Under each clamp nut of the pipe welder we need a washer that protects a cast aluminium ear and stays on the nut when the bolt swings away.

The datum is the nut's seating face, a 29 mm circle. Below it the nut has a skirt, 20 mm in diameter and 7.6 mm long, which must not touch the ear. A retaining ring on the skirt, 23.6 mm outside and 1.2 mm thick, is centred 5.2 mm below the datum; it goes on after the washer and should hold it with little play. The ear is 46 mm wide, with a 17.5 mm slot open to the outside. Its flat runs 22 mm inward from the bolt and 24 mm outward.

Pull is up to 19 kN, and the nut turns under load. The aluminium yields near 185 N/mm². Muddy work; 3,200 a year.

The skirt decides the thickness: at 8 mm, the washer keeps it 0.4 mm off the ear. A 20.5 mm bore lets the nut turn while the washer stands still, so the aluminium isn't scoured.

The retaining ring needs a place to hide, so the underside has a well 25 mm across and 3.7 mm deep. Its roof lies 0.3 mm above the ring, so the washer has little play. The nut's face reaches 2 mm past the well all round, so more than half of its force runs straight down into the outer part.

I make the outside 42 mm, close to the width of the ear. With well and slot taken off, some 650 mm² bear on the aluminium: 19,000/650 = 29 N/mm². The upper edge has a 2 mm chamfer.

C45 is hard enough for the turning nut. The washer is turned from bar, tumbled and zinc-plated.

The part in FreeCAD (millimetres):

```python
"""Thrust washer. z = 0 is its underside, on the ear; the nut's seating face, the brief's datum, lies at z = 8."""

import FreeCAD as App
import Part
from FreeCAD import Vector

EDGE = 0.5
THRUST_D, THRUST_T, THRUST_CHAMFER = 42, 8, 2
THRUST_BORE, THRUST_WELL_D, THRUST_WELL_DEPTH = 20.5, 25, 3.7


def ring(bore, outside, length):
    return Part.makeCylinder(outside / 2, length).cut(Part.makeCylinder(bore / 2, length))


def rims(piece, *places):
    """The round edges of a piece, each given by its diameter and height."""
    circles = [edge for edge in piece.Edges if isinstance(edge.Curve, Part.Circle)]
    return [edge for edge in circles for d, z in places if abs(2 * edge.Curve.Radius - d) + abs(edge.Curve.Center.z - z) < 0.001]


washer = ring(THRUST_BORE, THRUST_D, THRUST_T)
washer = washer.cut(Part.makeCylinder(THRUST_WELL_D / 2, THRUST_WELL_DEPTH))
washer = washer.makeChamfer(THRUST_CHAMFER, rims(washer, (THRUST_D, THRUST_T)))
washer = washer.makeChamfer(EDGE, rims(washer, (THRUST_D, 0), (THRUST_WELL_D, 0), (THRUST_BORE, THRUST_T)))

result = washer
Part.show(result)
```
